- Base panel of a see-through desk machine of about 320 g. It ties four walls together and carries a motor plate and a switch stand.
- Datum: centre of the panel, x along, y across.
- Walls, 3 thick, stand on it with outer faces at x ±67.5 and y ±50. Each has two feet, 10 wide and 3 long, centred 10 either side of the wall's middle. Between them an M2.5 screw comes up from below, 1.5 inside the outer face.
- Motor plate, 3 thick, mid-plane at y 17.5: feet 10 wide at x -49.5 and -9.5.
- Switch stand, 3 thick, mid-plane at y 3.5: one foot 10 wide at x -8.5.
- These neighbours may measure up to 3.3 thick.
- The machine stands on the four screw heads, 5 across and 2.1 high.
- Walls must come off for repair. Indoors; 1,000 a year.

The panel must be clear, flat and full of accurate openings, so I laser-cut it from 3 mm acrylic. No tool is needed, and the feet end flush with its underside.

It measures 135 x 100, out to the walls' outer faces. Each side has two notches 10.4 wide and 3 deep, open outward, which leave 0.2 on each side of a foot and let a wall be drawn straight off once its screws are out.

The wall screws lie only 1.5 from the edge. A round 2.7 hole there would leave 0.15 mm of acrylic, so each screw gets an open notch, 2.7 wide with a round end.

The motor plate and the stand sit inside the outline, so they get three closed slots, 10.4 x 3.4. The extra 0.4 in width takes sheet that measures 3.3.

The part in build123d (millimetres):

```python
"""Floor."""

from build123d import *

T = 3  # acrylic sheet
LENGTH = 135
WIDTH = 100
SCREW_HOLE = 2.7
PLAY = 0.2  # on each side of a tab
TAB, TAB_PITCH = 10, 20
SLOT_L, SLOT_W = TAB + 2 * PLAY, T + 2 * PLAY  # takes a tab of the thickest cast sheet, 3.3
PLATE_Y = 17.5  # its middle plane
PLATE_L = 70  # length of the motor plate, from the end wall's inner face
PLATE_X = T - LENGTH / 2 + PLATE_L / 2
PLATE_TABS = (-20, 20)  # floor tabs, from its middle
LIMIT_X = -8.5
STAND_Y = 3.5


def edge(side, across, up):
    """The middle of one side of a rectangle that is centred on the origin."""
    x, y, turn = {"top": (0, up / 2, 0), "left": (-across / 2, 0, 90), "bottom": (0, -up / 2, 180), "right": (across / 2, 0, -90)}[side]
    return Location((x, y, 0), (0, 0, turn))


def notches(width=SLOT_L, pitch=TAB_PITCH):
    """Room for two tabs, and between them an open notch for the screw."""
    with BuildSketch() as feature:
        with Locations((-pitch / 2, -T / 2), (pitch / 2, -T / 2)):
            Rectangle(width, T)
        SlotCenterToCenter(T, SCREW_HOLE, rotation=90)
    return feature.sketch


with BuildPart() as floor:
    with BuildSketch():
        Rectangle(LENGTH, WIDTH)
        with Locations(*[edge(side, LENGTH, WIDTH) for side in ("top", "left", "bottom", "right")]):
            add(notches(), mode=Mode.SUBTRACT)
        with Locations(*[(PLATE_X + x, PLATE_Y) for x in PLATE_TABS], (LIMIT_X, STAND_Y)):
            Rectangle(SLOT_L, SLOT_W, mode=Mode.SUBTRACT)  # slots for the motor plate and the switch stand
    extrude(amount=T)

result = floor.part
```
